- Back wall of a connector box on a robot's base. The whole cable bundle passes through it in one gland.
- Base: a flat cast face round an opening 372 mm wide, reaching 70 mm above and 78 mm below the datum, which is the box's middle.
- Box rim: 440 × 176 mm, pressing on a foam strip stuck to this plate.
- Four M6 pillars at ±200, ±62 mm have studs that pass through into the base. An earth-bonding M6 screw does the same at 202 mm to one side, at mid-height.
- Gland: M75 × 1.5 thread with a lock nut, 28 mm below the datum, 0.6 kg, with the sleeve's pull on it.
- Dust and splashes at floor level. One per robot, 400 robots yearly.

The casting's opening is too large for a gland, so a flat sheet reduces it to one round hole and also gives the box's seal an even face. It is laser-cut from DC01 and powder-coated, with no bends. A 16 mm circle round the bonding screw's hole is masked from the coat on the box's side, so that the earth lug under the screw's head and its toothed washer meet bare metal and earth the plate too.

At 444 × 180 mm it stands 2 mm outside the box's rim all round, so the foam strip is supported to its edge. It overlaps the opening by 36 mm at the sides, 20 mm above and 12 mm below.

The sheet is 3 mm thick and carries the gland between its lock nut and its hexagon. The gland's hole is 75.5 mm, a plain clearance, because 3 mm would hold only two turns of a 1.5 mm thread.

Five 6.6 mm holes let the pillar studs and the bonding screw reach the base. The pillars clamp the plate as they are screwed in, so it needs no screws of its own.

CAD program (build123d, mm):

```python
"""Gland plate. The origin is the box's middle; y points down, and z toward the base."""

import math
from build123d import *

def corners(u, v, radius=0, centre=(0, 0)):
    return [(centre[0] + a * u, centre[1] + b * v, radius) for a, b in ((-1, -1), (1, -1), (1, 1), (-1, 1))]


CLEAR = {3: 3.4, 4: 4.5, 5: 5.5, 6: 6.6, 8: 9, 10: 11, 12: 13.5, 16: 17.5, 20: 22}
BOX_WIDTH = 440
BOX_HEIGHT = 176
GLAND_SHEET = 3
GLAND_PLATE = corners(BOX_WIDTH / 2 + 2, BOX_HEIGHT / 2 + 2, 4)
GLAND_AT = (0, 28)
GLAND_THREAD = 75
BONDING_SCREW = (202, 0)
BOX_PILLARS = corners(200, 62)


def rounded_corners(points):
    """For each corner of an outline: where its arc starts, its middle and its end."""
    flat = [Vector(*point[:2]) for point in points]
    arcs = []
    for before, corner, after, point in zip(flat[-1:] + flat[:-1], flat, flat[1:] + flat[:1], points):
        radius = point[2] if len(point) > 2 else 0
        back, on = (before - corner).normalized(), (after - corner).normalized()
        half = math.radians(back.get_angle(on)) / 2
        reach = radius / math.tan(half)
        arcs.append((corner + back * reach, corner + (back + on).normalized() * (radius / math.sin(half) - radius), corner + on * reach) if radius else (corner, corner, corner))
    return arcs


def outline(points):
    """A sketch of lines and tangent arcs."""
    arcs = rounded_corners(points)
    with BuildSketch() as sketch:
        with BuildLine():
            for (start, middle, end), (following, _, _) in zip(arcs, arcs[1:] + arcs[:1]):
                if (end - start).length > 1e-6:
                    ThreePointArc(start, middle, end)
                if (following - end).length > 1e-6:
                    Line(end, following)
        make_face()
    return sketch.sketch.face()


GLAND_BORES = [(CLEAR[6], BOX_PILLARS + [BONDING_SCREW]), (GLAND_THREAD + 0.5, [GLAND_AT])]
points = GLAND_PLATE
thickness = GLAND_SHEET
bores = GLAND_BORES

with BuildPart() as part:
    with BuildSketch():
        add(outline(points))
        for d, centres in bores:
            with Locations(*[centre[:2] for centre in centres]):
                Circle(d / 2, mode=Mode.SUBTRACT)
    extrude(amount=thickness, dir=(0, 0, 1))

result = part.part
```
